On a tracked bolting rig, pairs of identical lugs hold the dozer blade's pivots and the feet of three hydraulic cylinders. Design one lug.

- It stands on a flat steel plate of the main frame. The pin's axis is 60 mm from that plate.
- The pin is nominally 40 mm in diameter, ground to 39.8 mm.
- Between the two lugs of a pair goes a cylinder eye 41 mm wide and 80 mm in diameter, or a blade arm 40 mm wide whose end reaches 52 mm from the pin toward the plate.
- The worst load is the slide cylinder's: 106 kN per pair, parallel to the plate and in the lug's own plane. That is the cylinder's push; its pull is 64 kN.
- Wet coal dust and knocks from rock.
- 400 a year.

Half of 106 kN falls on each lug, 60 mm above its foot. That is 53 × 0.06 = 3.2 kN m.

I cut the lug from 20 mm S355 plate by laser. The foot is 104 mm long, so bending there gives 3.2 kN m / 36 cm³ = 88 MPa. The sides taper toward the eye, where the moment vanishes, and 40 mm radii round the top.

The 40 mm hole keeps at least 24 mm of steel above and beside it. The pin bears on 40 × 20 mm, at 66 MPa.

The hole is drilled in line with its partner's after both lugs are welded on, because weld pull would otherwise leave the pin tight. The shape is symmetrical, so one piece serves left and right at all the places. Tumbling takes off the sharp edges before painting.

The model, in build123d:

```python
"""Lug. The origin is on the pin's axis, halfway through the plate; the foot is at y = -60."""

from build123d import *

RAM_PIN = 40
LUG_T = 20
LUG_RISE = 60
LUG_OUTLINE = [(-52, -LUG_RISE), (52, -LUG_RISE), (40, 44, 40), (-40, 44, 40)]


def outline(corners, mode=Mode.ADD):
    """A polygon in the open sketch; a corner (x, y, r) is rounded."""
    face = Face(Wire.make_polygon([c[:2] for c in corners]))
    for x, y, r in (c for c in corners if len(c) == 3):
        face = face.fillet_2d(r, [face.vertices().sort_by_distance((x, y, 0))[0]])
    add(face, mode=mode)


def holes(d, *centres):
    with Locations(*centres):
        Circle(d / 2, mode=Mode.SUBTRACT)


# A pair of these takes a cylinder's eye
with BuildPart() as part:
    with BuildSketch():
        outline(LUG_OUTLINE)
        holes(RAM_PIN, (0, 0))
    extrude(amount=LUG_T / 2, both=True)

result = part.part
```
